An overhanging carriage tries to tip, and this wheel stops it by rolling under an upper rail with up to about 3 N, at 93 mm/s. The rail's ridge is 6.4 mm above the wheel's axis, and its flank rises at 28° from there. Measured along the axis from the ridge's plane, a 684 ball bearing, 4 × 9 × 4 mm, lies between 8.4 and 12.4 mm; its inner ring is 5.6 mm across and stands on a turning 4 mm sleeve. A cone that turns the other way ends at 7.4 mm, and a bracket begins at 13.2 mm. Below the axis, a lower rail's flank mirrors the upper one from 7.2 mm down, and mustn't be touched. The rim also takes the bump when the carriage overruns. Five a year, for dry indoor use.

The wheel is a slice of a cone that matches the upper flank: 28°, from 10.4 mm radius at its inner face to 12.7 mm at the rim. It therefore stands 0.8 mm above the lower flank in height, and can't rub there.

It is 4.8 mm long. Four of these hold the bearing and 0.8 mm make a shoulder behind it. The inner face lies 0.2 mm from the cone that turns backwards.

The shoulder is bored to 7.4 mm, well clear of the 5.6 mm inner ring, so only the outer ring bears on it. The seat is reamed to 8.95 mm, which holds the 9 mm bearing by a light press without glue.

I print it solid in PETG, with the seat on top where the reamer enters. At least 6 mm of plastic surrounds the bearing, enough for the press fit and for a bump on the rim, which ends in a blunt 0.6 mm land.

The model, in CadQuery:

```python
"""Rim wheel. z runs outward along the axis and starts 0.1 mm outside the ridge's plane: add 0.1 mm to z for places measured from the ridge."""

from math import radians, tan
import cadquery as cq

LEAD_IN = 0.3
FLANK = 28
RIM_LAND = 0.6
SLOPE = tan(radians(FLANK))
RAIL_PLAY = 0.4
RIDGE_R = 6
CONE_L = 12.3
WAIST_GAP = 0.2
WAIST_R = RIDGE_R + WAIST_GAP / 2 * SLOPE
BEARING_W = 4
BEARING_SEAT = 8.95
BEARING_SHOULDER = 7.4
WHEEL_W = 4.8
WHEEL_Z = CONE_L - WHEEL_W


def cone_section(start=0, end=CONE_L, grow=0):
    """Half a roller, from the waist at z = 0 to its rim, or a slice of it."""
    waist, rim = (WAIST_R + grow + z * SLOPE for z in (start, end - RIM_LAND))
    return (
        cq.Workplane("XZ")
        .polyline([(0, start), (waist, start), (rim, end - RIM_LAND), (rim, end), (0, end)])
        .close()
    )


wheel = (
    cone_section(start=WHEEL_Z, grow=RAIL_PLAY)
    .revolve(360, (0, 0, 0), (0, 1, 0))
    .faces(">Z")
    .workplane()
    .cboreHole(BEARING_SHOULDER, BEARING_SEAT, BEARING_W)
    .faces(">Z")
    .edges(cq.selectors.RadiusNthSelector(0))
    .chamfer(LEAD_IN)
)

result = wheel
```
